A sheet-steel hood covers the motor, valve and wiring of a rotary table. The joint between the hood and the plate it is fixed to must keep coolant out to IP65.

- Plate: flat steel with a groove 4 mm wide and 2.6 mm deep. The groove's centre line is a rectangle of 134.5 × 177 mm with 18 mm corner radii.
- Hood: a flat steel flange 3 mm thick, which covers the groove and must come to rest flat on the plate.
- The flange is pulled down only at four points outside the loop, 131 × 181.5 mm apart.
- The hood comes off for service, and the seal must then stay usable.
- Coolant and oil mist, 5 to 40 °C.
- 1,000 a year.

The flange is held only at its corners, with up to 181.5 mm between them, so the seal has to be soft enough not to bow it. I chose closed-cell nitrile foam, which resists oil and coolant and does not soak them up.

The gasket follows the groove, 4 mm wide, and is 4 mm thick. It stands 1.4 mm proud and is squeezed by 1.4 / 4 = 35% when the flange meets the plate. Solid rubber would not work in this groove: a section of 16 mm² has to fit into 4 × 2.6 = 10.4 mm², and only a material with gas cells can give up that volume.

A steel-rule die cuts the whole loop in one piece from sheet, so there is no joint to leak. The 18 mm corner radius on the centre line lets the strip lie in the groove without being bent or stretched.

CAD program (build123d, mm):

```python
"""Hood gasket."""

from build123d import *

HOOD_Y = 84
SEAL_AT = (HOOD_Y, 95.5)
SEAL_LOOP = (134.5, 177, 18)
SEAL_W = 4
SEAL_T = 4


def rounded(size, grow=0, at=(0, 0)):
    with BuildSketch() as outline:
        with Locations(at):
            RectangleRounded(size[0] + 2 * grow, size[1] + 2 * grow, size[2] + grow)
    return outline.sketch


with BuildPart() as gasket:
    extrude(rounded(SEAL_LOOP, SEAL_W / 2, SEAL_AT), SEAL_T)
    extrude(rounded(SEAL_LOOP, -SEAL_W / 2, SEAL_AT), SEAL_T, mode=Mode.SUBTRACT)

result = gasket.part
```
